When an ion source is plugged into its socket, three of these parts make the electrical connection. Each hangs in a 16 mm well in the source's base.

Depths and heights are from the underside of the insulator at the well's top.

- Above: insulators and plate, 7.5 mm thick together, with a 5.1 mm bore. On top, either a rod with a 10-32 thread 9.5 mm deep screws on, or two 3.2 mm nuts with a 0.8 mm lug between them.
- A disc spring, 10 × 5.2 mm and 0.55 mm high when pressed, sits against the insulator. The part loads it with about 330 N.
- Below: a rigid cup with a 6.0 mm bore. Its mouth is 8.5 mm down, with a 60° funnel of 8.4 mm; its floor is 16 mm down. It floats sideways but may stand slightly tilted.
- The well's mouth is 20 mm down; stay inside it.
- 25 A, under 4 A/mm², in hot vacuum without grease.
- 450 a year.

The cup is rigid, so the spring has to be in the pin. I turn it from nickel alloy 625, which keeps its spring force when hot, and gold-plate it for contact and against seizing.

The lower end is a tube, 5 mm outside and 3.4 mm inside, slit into four fingers by two 0.6 mm cuts. The section left is 8.6 mm², so 25 A gives 2.9 A/mm².

Only a crown at the tip touches the cup. It is 6.2 mm across in a 6.0 mm bore, so each finger closes by 0.1 mm and presses with about 5 N (3EIδ/L³, I = 0.13 mm⁴, L = 11.5 mm). Its land is 0.8 mm long, which lets the pin tilt. The tip ends 0.5 mm above the cup's floor and 4.5 mm inside the well.

A 7.94 mm hexagon collar bears on the spring and takes a box spanner, which reaches it inside the well. The stud above it leaves 8 mm over the insulators, enough for the rod or for both nuts and the lug.

The part in FreeCAD (millimetres):

```python
"""Plug pin. Four spring fingers, sunk in the plug's well; only their tips touch the contact, with 4 to 5 N each, so the pin may tilt in it.
The stud points up. z = 0 is the collar's upper face, under the pressed disc spring: 0.55 mm below the insulator's underside."""

import FreeCAD as App
import Part
from FreeCAD import Vector
from math import cos, pi, radians, sin, tan

NO10_D = 4.83  # 10-32
EDGE = 0.4  # tube left whole between the slits and the collar
LEAD_IN = 0.6  # chamfer that starts a thread or a pin
POINT = 118  # drill point
SPRING_H = 0.55
SOCKET_T = 12.5
PLUG_T = 25
WEB = 2.5
SHORT = 2.5
POST_AF = 7.94
RECESS = 0.5
SPREAD = 0.2
SLIT_W = 0.6
PLUG_PIN_D, PLUG_PIN_BORE, PLUG_PIN_STUD, COLLAR_H = 5, 3.4, 8, 1.5
TIP_D, TIP_LEAD, TIP_LAND = 4.6, 1.2, 0.8
CONTACT_BORE = 6
CONTACT_FLOOR = 1.5
FINGER_D = 6.4
PLUG_TOP = SOCKET_T + PLUG_T
WELL_Z = PLUG_TOP - WEB - SHORT  # under the plug's lower insulators
COLLAR_Z = WELL_Z - SPRING_H  # under the plug pins' disc springs, which keep the threads that carry current tight when hot
PLUG_PIN_L = COLLAR_Z - SOCKET_T - SHORT - CONTACT_FLOOR - RECESS
PLUG_PIN_TOP = SPRING_H + 2 * SHORT + WEB + PLUG_PIN_STUD


def disc(d, z0, z1):
    return Part.makeCylinder(d / 2, z1 - z0, Vector(0, 0, z0))


def cone(d0, d1, z0, z1):
    return Part.makeCone(d0 / 2, d1 / 2, z1 - z0, Vector(0, 0, z0))


def drilled(d, mouth, bottom):
    """A blind hole on the axis, with the drill's point."""
    point = d / 2 / tan(radians(POINT / 2))
    return disc(d, mouth, bottom).fuse(cone(d, 0, bottom, bottom + point))


def slits(z0, z1):
    length = FINGER_D + 1
    along_x = Part.makeBox(length, SLIT_W, z1 - z0, Vector(-length / 2, -SLIT_W / 2, z0))
    along_y = Part.makeBox(SLIT_W, length, z1 - z0, Vector(-SLIT_W / 2, -length / 2, z0))
    return along_x.fuse(along_y)


def hexagon(af, z0, z1):
    r = af / 2 / cos(pi / 6)
    corners = [Vector(r * cos(i * pi / 3), r * sin(i * pi / 3), z0) for i in range(6)]
    face = Part.Face(Part.makePolygon(corners + corners[:1]))
    return face.extrude(Vector(0, 0, z1 - z0))


crown = CONTACT_BORE + SPREAD
pin = disc(NO10_D, 0, PLUG_PIN_TOP - LEAD_IN).multiFuse([
    cone(NO10_D, NO10_D - 2 * LEAD_IN, PLUG_PIN_TOP - LEAD_IN, PLUG_PIN_TOP),
    hexagon(POST_AF, -COLLAR_H, 0),
    disc(PLUG_PIN_D, TIP_LEAD - PLUG_PIN_L, -COLLAR_H),
    disc(crown, TIP_LEAD - PLUG_PIN_L, TIP_LEAD + TIP_LAND - PLUG_PIN_L),
    cone(TIP_D, crown, -PLUG_PIN_L, TIP_LEAD - PLUG_PIN_L),
]).removeSplitter()
pin = pin.cut(drilled(PLUG_PIN_BORE, -PLUG_PIN_L, -COLLAR_H))
pin = pin.cut(slits(-PLUG_PIN_L, -COLLAR_H - EDGE))

result = pin.removeSplitter()
Part.show(result)
```
